- Stiffens the large flat sheets of a cabinet's floor and top, which are folded pans of 1.5 mm steel. One rib goes in the floor beside a vacuum pump; two go in the top, on either side of a vacuum chamber.
- Each pan is 17.5 mm deep inside. The rib runs from front to rear and must drop in between returned lips that are 430 mm apart.
- In the floor, 30 mm of width is free between the pump's mounts and the electrical chassis.
- In the top, the ribs also carry clips for a gas hose and a gauge cable. The clips' M3 screws enter from one side, 10 mm from the pan's sheet, at the middle and 90 mm to either side of it.
- Load: half of the 13 kg pump, taken at mid-span, gives 64 N x 430 / 4 = 6.9 N m. The pump runs at 1400 rpm.
- 600 a year, all alike; no press tools.

A flat 1.5 mm sheet of this size would sag under the pump and drum with it. A folded channel adds depth for little weight, and laser and press brake make it without a tool of its own.

The rib is of 1.5 mm DC01, like the pans, so it spot welds to them well and is coated with them. Its web is 26 mm wide and lies on the sheet; in the floor that leaves 2 mm to mounts and chassis. The flanges make it 16 mm high, 1.5 below the pan's rim. At 429 mm long it drops between the lips.

Taken alone, without help from the pan, the channel has a section modulus of about 165 mm³ at a clip hole. So 6.9 N m gives about 42 MPa, far below yield.

One flange has three 4.2 mm holes for M3 clinch nuts, because the sheet is too thin to tap. The floor's rib doesn't need them, but with them one part serves all three places.

CAD program (OpenSCAD, mm):

```openscad
// Pan rib. A channel whose web, z = 0, is spot welded into a pan: beside the pump, and on either side of the chamber.

$fn = 96;

DEPTH = 450;
LIP = 10;
SHEET = 1.5;
BEND_R = 1.2;
CORNER_GAP = 0.5;  // play at each end of the rib, between the pan's lips
LEDGE_L = DEPTH - 2 * (LIP + CORNER_GAP);
RIB_W = 26;
RIB_H = 16;
RIB_SCREWS = [for (x = [-90, 0, 90]) [10, x]];  // height, position along the rib
CLINCH_SHANK = 4.2;  // shank of the clinch nuts
eps = 0.01;

// A rectangle standing on y = 0, its two lower corners rounded
module trough(width, height, radius) {
    hull() {
        for (side = [-1, 1])
            translate([side * (width / 2 - radius), radius])
                circle(radius);
        translate([-width / 2, height - 1])
            square([width, 1]);
    }
}

// The section of the folded sheet
module folded(width, height, thick = SHEET, radius = BEND_R) {
    difference() {
        trough(width, height, radius + thick);
        translate([0, thick])
            trough(width - 2 * thick, height, radius);
    }
}

// Holes through the flange on the +y side
module holes(places, diameter, depth) {
    for (p = places)
        translate([p[1], RIB_W / 2 + eps, p[0]])
            rotate([90, 0, 0])
                cylinder(d = diameter, h = depth + 2 * eps);
}

difference() {
    rotate([90, 0, 90])
        linear_extrude(LEDGE_L, center = true)
            folded(RIB_W, RIB_H);
    holes(RIB_SCREWS, CLINCH_SHANK, SHEET);
}
```
